A robot vacuum's sprung bumper needs a part at its foot that guides it on the chassis and carries a 100 N knock into the chassis wall. Measured from the robot's centre on the floor, y forward, the bumper's inner face has radius 156.3 here, with six bosses for 2.2 mm screws from below at radius 152, at 12, 38, 66, 114, 142 and 168 degrees, their ends at z 21.8. The chassis has a rim whose top is at z 17.8, 2.8 mm pegs at (±149, 10) rising to z 20.2, a wall of outer radius 143.6 that is open for 22 mm across the nose but for a 2.4 mm fin in the middle, which ends 0.2 mm further back, and a gear casing of radius 19.4 at (84, 93). Bumper and part move 4 mm back and up to 2.1 mm sideways; springs push them forward. It works in floor dust, and 60,000 are needed a year.

The part has to slide, locate and stop, all in the few millimetres between rim and bosses. I mould it in ABS as a flat arc 2.2 mm thick, from z 18 to 20.2, which clears the rim by 0.2 mm. Pads rise to z 21.8 under the six bosses, and the screw heads sink into the underside so that they can't rub on the rim.

The inner edge is the chassis wall's outline swept through the bumper's travel. At 4 mm it meets the wall along an arc, which spreads the knock. At the nose this leaves the strip 8.7 mm wide. There it bridges the wall's 22 mm gap: 100 N in the middle makes 100 x 22 / 4 = 550 N mm, which on a section of 2.2 x 8.7² / 6 = 27.8 mm³ is 20 MPa, about half of ABS's yield stress. It bends by 100 x 22³ / (48 x 2200 x 121) = 0.08 mm, so it stays clear of the fin, which backs it only in a harder knock. The outer edge is set forward by its 0.2 mm of play, so the noses touch and a push passes straight into the strip.

Notches open inward hook behind the pegs and stop the forward travel. Their outer flanks are 40 degree cams that turn 2.1 mm of sway into 2.5 mm backward, so a push on the flank can still work a switch.

The part in CadQuery (millimetres):

```python
"""Bumper strip. It lies inside the bumper's foot, which slides onto it from ahead until their noses touch. It passes a knock on to the chassis's front wall."""

from math import cos, radians, sin, tan
import cadquery as cq

WALL = 2
PLAY = 0.2


def polar(r, angle, centre=(0, 0)):
    return centre[0] + r * cos(radians(angle)), centre[1] + r * sin(radians(angle))


def both(*points):
    """The points, and their mirror images on the left."""
    return [(side * p[0], *p[1:]) for side in (1, -1) for p in points]


SKIN_R = 158.5
SKIN_TOP_R = 157.4
SKIN_Z = 18
RIM_Z = 79
SKIN_WALL = 2.2
BUMP = 4
STRIP_TOP_Z = 20.2
STRIP_CUP_Z = 21.8
BUMPER_ANGLES = (12, 38, 66, 114, 142, 168)
BUMPER_SCREW_R = 152
BUMPER_SCREWS = [polar(BUMPER_SCREW_R, a) for a in BUMPER_ANGLES]
LOWER_PEGS = both((149, 10))
PEG_D = 2.8
SWAY, SWAY_CAM, STRIP_X = 2.1, 40, 154.8
FRONT_WALL_R = 141
SIDE_BRUSH = (84, 93)
SMALL = (1.75, 2.5, 5)


def skin_r(z):
    return SKIN_R + (SKIN_TOP_R - SKIN_R) * (z - SKIN_Z) / (RIM_Z - SKIN_Z)


def peg_hooks(peg):
    """Notches that hold the bumper against its springs. Each is open inward, and its outer flank is a cam."""
    r, cam = PEG_D / 2 + 0.05, radians(SWAY_CAM)
    notch = [
        (-12, -r),
        (r * (1 - sin(cam)) / cos(cam), -r),
        (r + SWAY, ((r + SWAY) * cos(cam) - r) / sin(cam)),
        (r + SWAY, r + BUMP + 0.5),
        (-12, r + BUMP + 0.5),
    ]
    return (
        cq.Workplane("XY", origin=(*peg, SKIN_Z))
        .polyline(notch)
        .close()
        .extrude(STRIP_CUP_Z - SKIN_Z)
        .edges("|Z")
        .edges(">(1, 1, 0)")
        .fillet(1)
        .mirror("YZ", (0, 0, 0), union=True)
    )


def bumper_room(r, centre=(0, 0)):
    """What a round part of the body sweeps in the bumper, as that gives way."""
    cammed = SWAY / tan(radians(SWAY_CAM))
    return (
        cq.Workplane("XY", origin=(*centre, SKIN_Z))
        .polyline([(SWAY, 0), (SWAY, cammed), (0, BUMP), (-SWAY, cammed), (-SWAY, 0)])
        .close()
        .offset2D(r)
        .extrude(STRIP_CUP_Z - SKIN_Z)
    )


STRIP_GATE_AT = (0, 152)  # a pad for the strip's gate, with nothing above it

end = LOWER_PEGS[0][1] - 7
base = cq.Workplane("XY", origin=(0, 0, SKIN_Z))

strip = (
    base.center(0, PLAY)
    .circle(skin_r(STRIP_TOP_Z) - SKIN_WALL - PLAY)
    .extrude(STRIP_TOP_Z - SKIN_Z)
    .intersect(
        cq.Workplane("XY", origin=(0, end, SKIN_Z))
        .box(2 * STRIP_X, 170 - end, STRIP_TOP_Z - SKIN_Z, centered=(True, False, False))
    )
)
pads = (
    cq.Workplane("XY", origin=(0, 0, STRIP_TOP_Z))
    .pushPoints(BUMPER_SCREWS)
    .circle(7.4 / 2)
    .pushPoints([STRIP_GATE_AT])
    .circle(4 / 2)
    .pushPoints(both((STRIP_X - 2.2 / 2, end + 17 / 2)))
    .rect(2.2, 17)
    .extrude(STRIP_CUP_Z - STRIP_TOP_Z)
)
screw_heads = (
    cq.Workplane("XY", origin=(0, 0, SKIN_Z))
    .pushPoints(BUMPER_SCREWS)
    .circle(4.8 / 2)
    .extrude(WALL)
)
screw_holes = (
    cq.Workplane("XY", origin=(0, 0, SKIN_Z))
    .pushPoints(BUMPER_SCREWS)
    .circle(SMALL[1] / 2)
    .extrude(STRIP_CUP_Z - SKIN_Z)
)

result = (
    strip.union(pads)
    .cut(bumper_room(FRONT_WALL_R + 2.6))
    .cut(bumper_room(20, SIDE_BRUSH))
    .cut(peg_hooks(LOWER_PEGS[0]))
    .cut(screw_heads)
    .cut(screw_holes)
)
```
